This is the body of a hand-cranked mill that embosses beeswax between two rollers. It carries both rollers and holds the soapy water that wets the lower one. Heights are from the bench, lengths from the machine's middle.
- Lower roller: 86 mm diameter, axis at 91 mm; its 80 mm end collars reach 159 mm each way. It must dip in the liquid, which must stay below 77 mm.
- Bearing blocks, 49.9 mm wide and 24 mm long, drop in from above, centred at ±179 mm. The lower ones rest at 67 mm. Their 62 mm wide lips bear on inner faces 334 mm apart.
- Caps, 110 x 25 mm, sit at 216 mm on M8 bolts 42 mm either side of centre, reaching 15 mm down.
- Drain: M12 x 1.5 taper plug at the left end.
- Four M8 bench bolts; 260 mm of depth; gears start at ±209 mm.
- Each upper bearing, at 176 mm, may push 2.3 kN up and 2.9 kN sideways.
- 1,000 a year, with no dies for large parts.

Trough, uprights and feet are one sand casting in iron, so the trough has no joint to leak. Its rim is at 61 mm: the roller, whose underside is at 48, can dip 13 mm, and the journals stay dry. Outside faces have 1° of draft and the trough 2°.

Each upright has a 50 mm slot, open at the top so that a complete roller can be lowered in, with a 2 mm lead-in. The inner faces are cast with 1.2 to 3.8 mm of stock and milled to 334 mm apart. If one leg beside the slot took the whole sideways load without help from the cap, it would see 2900 x 109 / 4750 = 67 MPa, which iron carries.

The drain hole's lower edge is 0.75 mm above the trough's floor, so little stays behind. The feet spread to 228 mm, which puts the centres of the 9 mm bench holes 14 mm outside the trough's sides. A 25 mm radius joins uprights and base.

The part in FreeCAD (millimetres):

```python
"""Frame."""

from math import radians, tan

import FreeCAD as App
import Part
from FreeCAD import Vector

LOWER_Z = 91
DRAFT = 1
BASE_L, BASE_W, RIM_Z, TOP_Z = 390, 174, 61, 216
UPRIGHT_X, UPRIGHT_W, CAST_X, FACED_X = 179, 110, 162, 167  # the inner faces as cast, at the sole, and as milled
FLARE_R, EDGE_R, ROOT_R = 25, 2, 3
FOOT_W, FOOT_SPAN, FOOT_H, BENCH_Y, BENCH_D = 32, 228, 22, 101, 9  # holes for M8 bench bolts
TROUGH_L, TROUGH_W, TROUGH_R, FLOOR_T = 321, 158, 10, 8
SLOT_W, LEAD_IN = 50, 2
DRAIN_Z = 14
DRAIN_D = 12
DRAIN_PITCH = 1.5
DRAIN_THREAD = 14
BOLT_Y = 42
BOLT_THREAD = 18
BOLT_HOLE = 22
LOWER_BACK = 24
SLOT_FLOOR = LOWER_Z - LOWER_BACK


def lean(height):
    return height * tan(radians(DRAFT))


def mirrored(half):
    """A closed outline from its right half."""
    return [*half, *[(-u, v) for u, v in reversed(half)], half[0]]


def rounded_rect(length, width, radius, z):
    """A wire centred on the Z axis."""
    x, y = length / 2 - radius, width / 2 - radius
    corners = [(x, y, 0), (-x, y, 90), (-x, -y, 180), (x, -y, 270)]
    arcs = [Part.makeCircle(radius, Vector(u, v, z), Vector(0, 0, 1), a, a + 90) for u, v, a in corners]
    edges = []
    for i, arc in enumerate(arcs):
        following = arcs[(i + 1) % 4]
        edges.append(arc)
        edges.append(Part.makeLine(arc.valueAt(arc.LastParameter), following.valueAt(following.FirstParameter)))
    return Part.Wire(edges)


def drafted_block(length, width, radius, z, height, draft):
    """A block with rounded corners that narrows from z to z + height."""
    inset = abs(height) * tan(radians(draft))
    return Part.makeLoft(
        [
            rounded_rect(length, width, radius, z),
            rounded_rect(length - 2 * inset, width - 2 * inset, radius - inset, z + height),
        ],
        True,
        True,
    )


def frame_casting(stock=0):
    """Trough, uprights and feet, with stock on the sole and the tops."""
    low, toe, top = -stock, RIM_Z + 1, TOP_Z + stock

    trough = drafted_block(TROUGH_L, TROUGH_W, TROUGH_R, RIM_Z, FLOOR_T - RIM_Z, 2 * DRAFT)
    trough = trough.makeFillet(
        TROUGH_R / 2, [e for e in trough.Edges if e.CenterOfMass.z < FLOOR_T + 0.01]
    )

    outline = mirrored([(BASE_W / 2 - lean(low), low), (BASE_W / 2 - lean(toe), toe),
                        (UPRIGHT_W / 2 + lean(TOP_Z - toe), toe), (UPRIGHT_W / 2 - lean(stock), top)])
    side = Part.Face(Part.makePolygon([Vector(-BASE_L / 2 - 1, y, z) for y, z in outline]))
    side = side.extrude(Vector(BASE_L + 2, 0, 0))
    side = side.makeFillet(ROOT_R, [
        e for e in side.Edges
        if e.BoundBox.XLength > BASE_L
        and abs(e.CenterOfMass.z - toe) < 0.01
        and abs(e.CenterOfMass.y) > UPRIGHT_W / 2 + FLARE_R
    ])
    side = side.makeFillet(FLARE_R, [
        e for e in side.Edges
        if e.BoundBox.XLength > BASE_L
        and abs(e.CenterOfMass.z - toe) < 0.01
        and abs(e.CenterOfMass.y) < UPRIGHT_W / 2 + FLARE_R
    ])

    outline = mirrored([(BASE_L / 2 - lean(low - 1), low - 1), (BASE_L / 2 - lean(top + 1), top + 1),
                        (CAST_X + lean(top + 1), top + 1), (CAST_X + lean(RIM_Z), RIM_Z)])
    front = Part.Face(Part.makePolygon([Vector(x, -BASE_W, z) for x, z in outline]))
    front = front.extrude(Vector(0, 2 * BASE_W, 0))
    front = front.makeFillet(EDGE_R, [
        e for e in front.Edges
        if e.BoundBox.YLength > BASE_W and abs(e.CenterOfMass.z - RIM_Z) < 0.01
    ])

    foot = drafted_block(
        FOOT_W + 2 * lean(stock), FOOT_SPAN + 2 * lean(stock), ROOT_R, low, FOOT_H + stock, DRAFT
    )
    feet = [foot.translated(Vector(x, 0, 0)) for x in (-UPRIGHT_X, UPRIGHT_X)]

    casting = side.common(front)
    casting = casting.makeFillet(EDGE_R, [
        e for e in casting.Edges
        if abs(e.CenterOfMass.x) > UPRIGHT_X and low + 1 < e.CenterOfMass.z < top - 1
    ])
    casting = casting.multiFuse(feet).removeSplitter()
    casting = casting.makeFillet(ROOT_R, [
        e for e in casting.Edges
        if low + 1 < e.CenterOfMass.z < FOOT_H + 0.1
        and abs(abs(e.CenterOfMass.y) - BASE_W / 2) < 1
        and CAST_X < abs(e.CenterOfMass.x) < UPRIGHT_X + 1
    ])
    return casting.cut(trough)


def cbore_hole(diameter, cbore_diameter, cbore_depth, depth, start, direction):
    """The tool for a counterbored blind hole."""
    return Part.makeCylinder(diameter / 2, depth, start, direction).fuse(
        Part.makeCylinder(cbore_diameter / 2, cbore_depth, start, direction)
    )


slot = Part.makeBox(BASE_L, SLOT_W, TOP_Z, Vector(-BASE_L / 2, -SLOT_W / 2, SLOT_FLOOR))
facing = Part.makeBox(2 * FACED_X, BASE_W, TOP_Z, Vector(-FACED_X, -BASE_W / 2, SLOT_FLOOR))
frame = frame_casting().cut(slot).cut(facing).removeSplitter()
frame = frame.makeChamfer(LEAD_IN, [
    e for e in frame.Edges
    if e.CenterOfMass.z > TOP_Z - 0.01
    and (abs(e.CenterOfMass.x) < FACED_X + 1 or abs(e.CenterOfMass.y) < SLOT_W / 2 + 1)
])

frame = frame.cut(
    cbore_hole(DRAIN_D - DRAIN_PITCH, DRAIN_D, DRAIN_THREAD, BASE_L / 2 - TROUGH_L / 2 + TROUGH_R,
               Vector(-BASE_L / 2, 0, DRAIN_Z), Vector(1, 0, 0))
)

for x in (-UPRIGHT_X, UPRIGHT_X):
    for side_y in (-1, 1):
        bolt = cbore_hole(6.8, 8, BOLT_THREAD, BOLT_HOLE,
                          Vector(x, side_y * BOLT_Y, TOP_Z), Vector(0, 0, -1))  # M8
        bench = Part.makeCylinder(BENCH_D / 2, TOP_Z, Vector(x, side_y * BENCH_Y, 0))
        frame = frame.cut(bolt).cut(bench)

result = frame
Part.show(result)
```
